A walking robot's leg turns on an upright 12 mm pin, and this piece holds the pin's two flanged bearings (12 x 18 x 4 mm, flange 19.5 x 0.8, 425 N static) under a plastic plate. With z = 0 at the plate's underside, it enters a pocket 22.1 mm wide and 7.5 mm deep, and three M3 screws go up into the plate 14.5 mm from the axis at 90°, 180° and 270°; the turning link's top lies at z = -5.5 with a 0.5 mm shim on it, and the pin's head above the upper bearing is 0.8 mm thick. The foot can carry 14 N upward, 31 mm from the axis, and be pushed sideways with 13 N at z = -130, under pool water, and twenty housings a year are wanted.

The load is a tilting moment, so the bearings go as far apart as the room allows. Their flanges sit on the two ends of a hub that runs from z = -4.2 to 5.3. The bearings' middles are then 7.1 mm apart. The lower one, 127 mm above the force, takes 13 x 127 / 7.1 + 13 = 246 N. The upward load adds up to 14 x 31 / 7.1 = 61 N, which makes 307, under the 425.

Pressed straight into the plastic plate, the bearings would loosen as it creeps. Aluminium 6061 keeps the fit, and anodising protects it in pool water. I turn the hub, the flange's seating face and one bore in a single chucking, so both bearings are in line and square to the plate. The bore is turned to 18.00 mm, because a 10 µm anodic film narrows it by about 10 µm, to the 17.99 mm that the bearings are pressed into.

The hub is 22 mm across, which leaves 2 mm of wall and fits the pocket closely enough to locate the leg. A flange of 36 x 2 mm carries the three 3.4 mm holes. Chamfers of 0.3 mm lead the bearings in.

The part in OpenSCAD (millimetres):

```openscad
// Hip housing. Round boss under the mid-plate, with its flange at z = 0; an F6701 bearing is pressed into each end of its bore.

$fn = 96;

PLATE_Z = 105;
CLEAR_3 = 3.4;  // clearance hole for an M3 thread
SEAT_CHAMFER = 0.3;
HIP_BRG_D = 18;
HIP_BRG_FLANGE_T = 0.8;
HIP_BRG_SEAT = HIP_BRG_D - 0.01;
HUB_D = 22;
HUB_L = 9.5;
HUB_FLANGE_D = 36;
HUB_FLANGE_T = 2;
HUB_SCREW_R = 14.5;
HUB_SCREW_ANGLES = [90, 180, 270];  // the link leaves these three in a driver's reach
SHIM_T = 0.5;
FORK_Z = 96.5;
LINK_T = 3;
LINK_TOP = FORK_Z + LINK_T;
HUB_BOTTOM = LINK_TOP + SHIM_T + HIP_BRG_FLANGE_T - PLATE_Z;
HUB_TOP = HUB_BOTTOM + HUB_L;
eps = 0.1;

// Boss, flange and bore, with a chamfer at each mouth.
module body() {
    rotate_extrude()
        polygon([
            [HIP_BRG_SEAT / 2 + SEAT_CHAMFER, HUB_BOTTOM],
            [HUB_D / 2 - SEAT_CHAMFER, HUB_BOTTOM],
            [HUB_D / 2, HUB_BOTTOM + SEAT_CHAMFER],
            [HUB_D / 2, -HUB_FLANGE_T],
            [HUB_FLANGE_D / 2, -HUB_FLANGE_T],
            [HUB_FLANGE_D / 2, 0],
            [HUB_D / 2, 0],
            [HUB_D / 2, HUB_TOP - SEAT_CHAMFER],
            [HUB_D / 2 - SEAT_CHAMFER, HUB_TOP],
            [HIP_BRG_SEAT / 2 + SEAT_CHAMFER, HUB_TOP],
            [HIP_BRG_SEAT / 2, HUB_TOP - SEAT_CHAMFER],
            [HIP_BRG_SEAT / 2, HUB_BOTTOM + SEAT_CHAMFER]
        ]);
}

module screw_holes() {
    for (a = HUB_SCREW_ANGLES)
        rotate([0, 0, a])
            translate([HUB_SCREW_R, 0, -HUB_FLANGE_T - eps])
                cylinder(d = CLEAR_3, h = HUB_FLANGE_T + 2 * eps);
}

difference() {
    body();
    screw_holes();
}
```
